A robot vacuum looks for stairs with an infrared lamp and a receiver, each in its own chamber and each pointing straight down. This part closes one chamber.

- The two chambers stand end to end, their long sides in line, 11 mm apart centre to centre.
- At its lower end each chamber measures 7.6 by 4.4 mm, with corners of about 0.8 mm. There a ledge about 0.4 mm wide leaves an opening of 6.8 by 3.7 mm. The chamber widens slightly upward and is 11 mm deep.
- The floor is 19 mm below the ledge.
- Lamp and receiver must look at nearly the same spot on the floor, though neither can be tilted.
- Dust must stay out, and infrared must pass.
- There is no load beyond wiping.
- 600,000 are needed a year, the same piece for both chambers.

Two parallel beams 11 mm apart would hardly share a spot, so the window has to bend them as well as keep dust out. I make it a prism, injection moulded in clear polycarbonate.

The lower face is flat and rests on the ledge. The upper face slopes at 18 degrees, from 1.0 mm thick at the outer end to 3.4 mm at the end toward the other chamber. Polycarbonate's index of about 1.58 turns the beam by a little over 10 degrees toward the thick end. Over 19 mm that moves each beam about 3.6 mm inward, so their centres land under 4 mm apart, and spots wider than that overlap.

The outline is 7.54 by 4.34 mm, which leaves about 0.03 mm a side in the chamber for glue. It narrows by 0.6 degrees upward, so it leaves the mould. Turned by 180 degrees, the same piece serves the other chamber.

The model, in CadQuery:

```python
"""Cliff sensor window. Shuts a chamber against dust. It is a prism, thick toward -x, that bends the beam 10 degrees toward the other chamber. It is drawn upside down: the flat lower face is z = 0, and -z points up, away from the floor."""

from math import radians, tan
import cadquery as cq

LEAST_DRAFT = 0.6
CLIFF_CELL = (8, 4.8)
PRISM_T = 1
PRISM_ANGLE = 18

w, h = (size - 0.46 for size in CLIFF_CELL)
slope = tan(radians(PRISM_ANGLE))

prism = (
    cq.Workplane("XZ")
    .polyline([(-w, 1), (w / 2 + 1, 1), (w / 2 + 1, slope - PRISM_T), (-w, -PRISM_T - 1.5 * w * slope)])
    .close()
    .extrude(h, both=True)
)

result = (
    cq.Workplane("XY")
    .placeSketch(cq.Sketch().rect(w, h).vertices().fillet(0.8))
    .extrude(-4, taper=LEAST_DRAFT)
    .intersect(prism)
)
```
